A turbomolecular pump needs a housing between its base and its casing. Heights are from the base's top face.

- Base: 100 mm bore, 7 mm deep; eight M3 threads, 8 mm deep, on a 117 mm circle, the first at 22.5°.
- Casing: its rim is 33 mm up, with a 112 mm bore and eight M3 threads facing down on a 122 mm circle, the first at 0°.
- A grooved ring, 91.96 mm across, hangs inside from 4 mm up. Its 111.9 mm collar rests on this housing at 39.5 mm, with a 3 mm sloped corner beneath.
- The casing's screws must squeeze the parts stacked on that collar with 8 kN, whatever the tolerances.
- All screws go in and are tightened from outside.
- Atmosphere outside, 200 Pa inside. A rotor crash may twist it with an estimated 500 N m.
- Stay within a 185 mm circle.
- Yearly need: 1,000.

The casing must press on the stack and never on this housing. The upper flange therefore stops at 32.5 mm, 0.5 mm short of the casing's rim, and all the screws' pull goes into the stack.

The part is turned from 6061-T6 tube and drilled. Between its flanges the outside narrows to 101 mm, which makes room for both sets of screws. The neck is 20.5 mm high because an M3 × 16 screw is 19 mm long with its head and has to enter sideways above a 1 mm washer.

The neck's wall is 4.5 mm. In a crash it carries 500,000 / (2π × 48.25² × 4.5) = 8 MPa of shear, so strength doesn't set it.

Spigots of 99.9 and 111.9 mm centre the housing in the base and casing. Each has a groove that leaves 1.5 mm for a 2 mm O-ring, a 25% squeeze. A 3.5 mm chamfer at the top of the bore clears the hanging ring's sloped corner.

The model, in build123d:

```python
"""Middle housing."""

from math import cos, radians, sin
from build123d import *

CLEAR = {3: 3.4, 4: 4.5, 5: 5.5, 6: 6.6}
PLAY = 0.05
EDGE = 0.5
SPIGOT_H = 6.5
SEAL_AT = 2
GROOVE_DEPTH = 1.5
GROOVE_W = 2.7
BODY_R = 65
BASE_H = 56
MIDDLE_SPIGOT_R = 50
MIDDLE_H, FOOT_T, HEAD_T, NECK_R, NECK_FILLET, FOOT_BOLT_R, RIM_BOLT_R = 33, 8, 4, 50.5, 3, 58.5, 61
SEAM = 0.5  # stays open at any tolerance, so that the casing's screws, at 0.6 N m, squeeze the stator stack
SLEEVE_R, GUSSET = 46, 3
STACK_R = 56


def polar(r, angle, z=0):
    return (r * cos(radians(angle)), r * sin(radians(angle)), z)


def bolt_circle(r, count, z, start=0, facing=1):
    """Mouths of evenly spaced holes that face up (1) or down (-1)."""
    return [Plane(polar(r, start + 360 * k / count, z), z_dir=(0, 0, facing)).location for k in range(count)]


FOOT_TAPS = bolt_circle(FOOT_BOLT_R, 8, BASE_H, 22.5)
RIM_TAPS = bolt_circle(RIM_BOLT_R, 8, 0, 0, -1)
CUT = Mode.SUBTRACT


def revolved(*points, mode=Mode.ADD):
    with BuildSketch(Plane.XZ) as profile:
        Polygon(*points, align=None)
    revolve(profile.sketch, Axis.Z, mode=mode)


def ring(inner, outer, low, high, mode=Mode.ADD):
    revolved((inner, low), (outer, low), (outer, high), (inner, high), mode=mode)


def circles(body, *places):
    """The round edges at these (radius, height)."""
    return [e for e in body.edges().filter_by(GeomType.CIRCLE)
            if any(abs(e.radius - r) + (e.arc_center - (0, 0, z)).length < 1e-4 for r, z in places)]


def holes(mouths, d, depth, above=0):
    with Locations(*[mouth * Pos(0, 0, (above - depth) / 2) for mouth in mouths]):
        Cylinder(d / 2, depth + above, mode=CUT)


def raised(mouths, z):
    return [Pos(0, 0, z) * mouth for mouth in mouths]


head, top = MIDDLE_H - SEAM, MIDDLE_H + SPIGOT_H
with BuildPart() as body:
    ring(SLEEVE_R, BODY_R, 0, head)
    ring(SLEEVE_R, MIDDLE_SPIGOT_R - PLAY, -SPIGOT_H, 0)
    ring(SLEEVE_R, STACK_R - PLAY, head, top)
    ring(0, SLEEVE_R + EDGE, -SPIGOT_H, FOOT_T, CUT)
    ring(NECK_R, BODY_R, FOOT_T, head - HEAD_T, CUT)
    fillet(circles(body, (NECK_R, FOOT_T), (NECK_R, head - HEAD_T)), NECK_FILLET)
    chamfer(circles(body, (MIDDLE_SPIGOT_R - PLAY, -SPIGOT_H), (STACK_R - PLAY, top),
                    (BODY_R, FOOT_T), (BODY_R, head - HEAD_T)), EDGE)
    chamfer(circles(body, (SLEEVE_R, top)), GUSSET + EDGE)
    ring(MIDDLE_SPIGOT_R - GROOVE_DEPTH, BODY_R, -SEAL_AT - GROOVE_W, -SEAL_AT, CUT)
    ring(STACK_R - GROOVE_DEPTH, BODY_R, MIDDLE_H + SEAL_AT, MIDDLE_H + SEAL_AT + GROOVE_W, CUT)
    holes(raised(FOOT_TAPS, FOOT_T - BASE_H), CLEAR[3], FOOT_T)
    holes(raised(RIM_TAPS, head - HEAD_T), CLEAR[3], HEAD_T)

result = body.part
```
